- Needed: 40 housings a year for the four rear controls of a mobile robot, used by someone standing behind it.
- It stands on a flat deck. Positions are from the middle of the base, y to the rear.
- Controls: start, stop, charge socket and wheel release. Each needs a 22.3 mm hole, a nut 27 mm across and 36 mm of depth behind the panel. Heads are up to 32 mm across and stand out up to 22 mm.
- Nothing may pass the base's rear edge at y 450.
- Deck: an opening 116 × 50 mm centred at y 365 for cables, and 4 mm screw holes at (±66, 350) and (±66, 400).
- Neighbours: switches on the deck start 126 mm either side of centre.
- Load: a slap on the stop button, about 150 N. Indoors.

Four controls in a row set the width. At 34 mm pitch the 27 mm nuts have 7 mm between them, and the whole row fits a box 150 mm wide. The rear face is at y 420, so the 22 mm stop button ends at 442 mm, inside the base.

The box is 90 mm deep and 62 mm high. Behind the 36 mm control bodies there is room for the cables to turn down through the deck.

At 40 a year I print it in ABS, then fill and paint it. Walls and roof are 3 mm and the underside is open. Corners are R10 and the top edges R4, as people brush past it.

Four blocks, 15 mm high, take tapping screws from below, so none show. The control bodies begin 19 mm above the deck and pass over the blocks.

The part in FreeCAD (millimetres):

```python
"""Console. x and y are from the middle of the base, y to the rear; z is from the floor, and the deck's top is at z = 295."""

import FreeCAD as App
import Part
from FreeCAD import Vector

UP = Vector(0, 0, 1)
FRONT = Vector(0, -1, 0)


def grid(xs, ys, zs):
    return [Vector(x, y, z) for x in xs for y in ys for z in zs]


def both(v):
    return (-v, v)


def oblong(x0, x1, y0, y1, r, start, end):
    """A block from z = start to z = end with its upright edges rounded."""
    block = Part.makeBox(x1 - x0, y1 - y0, end - start, Vector(x0, y0, start))
    upright = [e for e in block.Edges if abs(e.CenterOfMass.z - (start + end) / 2) < 1e-4]
    return block.makeFillet(r, upright)


def holes(points, way, d, depth):
    return [Part.makeCylinder(d / 2, depth, p, way) for p in points]


def round_edges(part, at, radius):
    """Rounds the edges of the face that lies across z at that place."""
    return part.makeFillet(radius, [e for e in part.Edges if abs(e.CenterOfMass.z - at) < 1e-4])


DECK_Z = 295
CONSOLE_W, CONSOLE_Y, CONSOLE_D, CONSOLE_H = 150, 375, 90, 62
CONSOLE_BOLTS = grid(both(CONSOLE_W / 2 - 9), [CONSOLE_Y - 25, CONSOLE_Y + 25], [DECK_Z])
BOLT_SIZE, BOLT_REACH = 3.5, 12
CONSOLE_CONTROLS = {"Start button": -51, "Stop button": -17, "Charge socket": 17, "Wheel release switch": 51}  # x
CONTROL_HOLE = 22.3
CONTROL_Z = 30


def rim(by, start, end):
    return oblong(*both(CONSOLE_W / 2 - by), CONSOLE_Y - CONSOLE_D / 2 + by, CONSOLE_Y + CONSOLE_D / 2 - by, 10 - by, start, end)


console = rim(0, DECK_Z, DECK_Z + CONSOLE_H)
console = round_edges(console, DECK_Z + CONSOLE_H, 4)
console = console.cut(rim(3, DECK_Z, DECK_Z + CONSOLE_H - 3))

bosses = [oblong(p.x - 6.5, p.x + 6.5, p.y - 5, p.y + 5, 1, DECK_Z, DECK_Z + 15) for p in CONSOLE_BOLTS]
console = console.multiFuse(bosses).removeSplitter()

controls = [Vector(x, CONSOLE_Y + CONSOLE_D / 2, DECK_Z + CONTROL_Z) for x in CONSOLE_CONTROLS.values()]
console = console.cut(holes(controls, FRONT, CONTROL_HOLE, 4))

# pilot holes for screws in plastic
console = console.cut(holes(CONSOLE_BOLTS, UP, round(0.8 * BOLT_SIZE, 1), BOLT_REACH + 1))

result = console
Part.show(result)
```
